We need the wheel that pushes liquid out of a laboratory chiller. It runs under the liquid at 3,200 rpm.
- The unit must give 0.3 bar at an outlet up to 240 mm above the liquid.
- Heights run from the face where its hub meets the hub of a second wheel, toward the inlet.
- Shaft: 5 mm diameter with a flat 2 mm from the axis. A 12 mm washer and an M4 nut hold the hub at 6 mm.
- Chamber: 55 mm bore, between a wall at 1.25 mm and a cover plate at 9.75 mm. The wall's hole round the hub is 12.2 mm.
- Liquid enters through a 20 mm hole in the plate, round the nut.
- A long stack of parts sets the wheel's height, so leave 1 mm free on each side.
- Motor power is 30 W. The liquid is water or glycol, from -10 to 40 °C.
- There is money for a small mould. Yearly need: 2,000.

The diameter follows from the pressure. The outlet's height costs 0.024 bar, so the wheel must make about 0.32 bar. At 50 mm the rim moves at 8.4 m/s, and half of ρu² is 0.35 bar at no flow. A 46 mm wheel would give only 0.30 bar.

It is moulded in PP with 30% glass, which water and glycol do not attack. Six straight vanes stand on one face of a 2 mm disc and are open on top, so the mould parts along the shaft without slides. They are 1.6 mm thick at the root, 4.5 mm high and have 1 degree of draft.

The disc starts at 2.25 mm and the vanes end at 8.75 mm, which leaves the 1 mm asked for on each side. The vanes begin 7.5 mm from the axis, clear of the 12 mm washer.

The hub is 11 mm across, 0.6 mm clear of the wall's hole all round. Its D-shaped bore takes the drive from the shaft's flat, with no key or screw.

CAD program (CadQuery, mm):

```python
"""Pressure impeller."""

import math

import cadquery as cq

DRAFT = 1
ROOT = 0.6
PRESSURE_D = 50
VANES = 6
HUB_D = 11
HUB_L = 6
DISC_Z = 2.25
DISC_T = 2
VANE_H = 4.5
VANE_T = 1.6
SEAT_D = 5
FLAT = 0.5


def roots(part, *heights):
    """The inside corners of a moulding that lie at these heights."""
    return part.edges().filter(
        lambda edge: any(abs(edge.Center().z - z) < 0.01 for z in heights)
        and edge.BoundingBox().xlen < PRESSURE_D - 1
    )


d = PRESSURE_D

wheel = cq.Workplane("XY").workplane(offset=DISC_Z).circle(d / 2).extrude(DISC_T)
wheel = wheel.union(cq.Workplane("XY").circle(HUB_D / 2).extrude(HUB_L))

vanes = (
    cq.Workplane("XY")
    .workplane(offset=DISC_Z + DISC_T)
    .polarArray((d + HUB_D + 3) / 4, 0, 360, VANES)
    .slot2D((d - HUB_D - 5) / 2, VANE_T)
    .extrude(VANE_H, taper=DRAFT)
)
wheel = wheel.union(vanes)
wheel = roots(wheel, DISC_Z, DISC_Z + DISC_T).fillet(ROOT)

seat_r = SEAT_D / 2 + 0.05
flat_x = SEAT_D / 2 - FLAT + 0.05
flat_y = math.sqrt(seat_r**2 - flat_x**2)
seat = (
    cq.Workplane("XY")
    .moveTo(flat_x, -flat_y)
    .lineTo(flat_x, flat_y)
    .threePointArc((-seat_r, 0), (flat_x, -flat_y))
    .close()
    .extrude(HUB_L)
)

result = wheel.cut(seat)
```
